Hub that joins two wheels, side by side, to one driven axle of an outdoor carrier.
- Datum: the inboard end, against a shoulder on the axle.
- Axle: 39.97 across, ends at 94, key 12 x 8 x 80 that stands 3 proud. A washer 54 across, under an M12 bolt, pulls the hub on at 95.
- Rims: two 3 mm steel discs each, bore 82, five M12 screws on 130. One seats at 7, facing inboard, the other at 130, facing outboard. Round each seat, on the hub's side, stand the heads of five M6 rim bolts, 10 across on 166.
- A cover, 81 across, closes the outer end: twelve M5 screws on 69, and a cup 55.8 across that reaches 19 in.
- Torque 300 N m peak. The outer tyre, centred at 133, may take 2,950 N upward alone, with 1,900 N sideways at 205 radius.
- Mud, salt, stones. 96 a year.

Two rim seats 123 apart with little between them make a spool. I turn it from 6061-T6 bar in two chuckings, broach the keyway and drill the threads on the mill.

Each flange is 154 across and 19 thick, of which the M12 screws use 16 as thread. Pilots of 81.8 centre the rims, so the screws only clamp. Between the flanges the waist drops to 68.

The key presses with 300 / 0.02 = 15 kN on 3 x 68 mm, or 74 MPa, which the aluminium bears.

From 95 outward a 56 mm recess takes washer, bolt and the cover's cup. Where it runs inside the waist only 6 mm of wall is left, the weakest place. The outer tyre bends it with 2,950 x 0.038 + 1,900 x 0.205 = 502 N m, on 16,700 mm³: 30 MPa. The M5 threads are 10 deep and blind, in the ring between recess and pilot.

The model, in CadQuery:

```python
"""Wheel adapter. The spool between the twin rims.

Its inboard end lies on z = 0; WHEEL_X, ADAPTER_X and the key's x count from the carrier's middle.
"""

import math
import cadquery as cq

WHEEL_X = (321, 450)  # middles of the inner and the outer tyre
RIM_T = 3
WHEEL_CIRCLE = 130
WHEEL_SCREWS = 5
ADAPTER_D, ADAPTER_FLANGE, ADAPTER_WAIST, ADAPTER_RECESS_D, ADAPTER_SEAT = 154, 19, 68, 56, 95
WAIST_CHAMFER, CAP_TAP = 3, 10
PILOT_D, PILOT_IN, PILOT_OUT = 81.8, 7, 6
ADAPTER_X = WHEEL_X[0] + RIM_T - PILOT_IN
ADAPTER_L = WHEEL_X[1] - RIM_T + PILOT_OUT - ADAPTER_X
CAP_CIRCLE = 69
CAP_SCREWS = 12
TAPER_BORE = 40
HUB_KEY = dict(w=12, h=8, length=80, shaft=5, hub=3.3, x=365)  # DIN 6885 A, with the keyways' depths
PITCH = {3: 0.5, 4: 0.7, 5: 0.8, 6: 1, 8: 1.25, 10: 1.5, 12: 1.75}
TAP_DRILL = {3: 2.5, 4: 3.3, 5: 4.2, 6: 5, 8: 6.8, 10: 8.5, 12: 10.2, 16: 14.5}
EDGE = 0.5  # lead-in chamfers


def polar(radius, angle):
    return radius * math.cos(math.radians(angle)), radius * math.sin(math.radians(angle))


def ring_of(circle, count, start=0):
    return [polar(circle / 2, start + 360 * k / count) for k in range(count)]


WHEEL_HOLES = ring_of(WHEEL_CIRCLE, WHEEL_SCREWS)
CAP_HOLES = ring_of(CAP_CIRCLE, CAP_SCREWS, 15)


def tap_blind(part, points, d, depth):
    """A thread at its major diameter, with the core hole running on below it."""
    part = part.pushPoints(points).hole(d, depth)
    return part.pushPoints(points).hole(TAP_DRILL[d], depth + 2 * PITCH[d])


def broken_corners(points):
    """Each corner, given as (diameter, z) or (diameter, z, chamfer), as its one or two points of radius and z."""
    plain = [cq.Vector(p[0] / 2, p[1], 0) for p in points]
    return [[at + (q - at).normalized() * p[2] for q in (before, after)] if len(p) > 2 else [at]
            for p, at, before, after in zip(points, plain, plain[-1:] + plain, plain[1:] + plain)]


def section(*points):
    """A half section for turning about z."""
    corners = [(v.x, v.y) for corner in broken_corners(points) for v in corner]
    return cq.Workplane("XZ").polyline(corners).close()


ADAPTER_FACES = (PILOT_IN, ADAPTER_L - PILOT_OUT)  # where the rims lie


def adapter_section():
    inner, outer = ADAPTER_FACES
    return [(TAPER_BORE, 0, 1), (PILOT_D, 0, 1), (PILOT_D, inner), (ADAPTER_D, inner, 1), (ADAPTER_D, inner + ADAPTER_FLANGE), (ADAPTER_WAIST, inner + ADAPTER_FLANGE, WAIST_CHAMFER),
            (ADAPTER_WAIST, outer - ADAPTER_FLANGE, WAIST_CHAMFER), (ADAPTER_D, outer - ADAPTER_FLANGE), (ADAPTER_D, outer, 1), (PILOT_D, outer), (PILOT_D, ADAPTER_L, EDGE),
            (ADAPTER_RECESS_D, ADAPTER_L, EDGE), (ADAPTER_RECESS_D, ADAPTER_SEAT), (TAPER_BORE, ADAPTER_SEAT)]


def hub_keyway(key, bore, length):
    """An open keyway on +x, from z = 0."""
    return cq.Workplane("XY").box(bore / 2 + key["hub"], key["w"], length, centered=(False, True, False))


adapter = (
    section(*adapter_section())
    .revolve(360, (0, 0, 0), (0, 1, 0))
    .cut(hub_keyway(HUB_KEY, TAPER_BORE, ADAPTER_SEAT))
    .faces(">Z").workplane(origin=(0, 0, ADAPTER_L))
    .pushPoints(WHEEL_HOLES).hole(12, ADAPTER_L)
)
adapter = tap_blind(adapter, CAP_HOLES, 5, CAP_TAP)

result = adapter
```
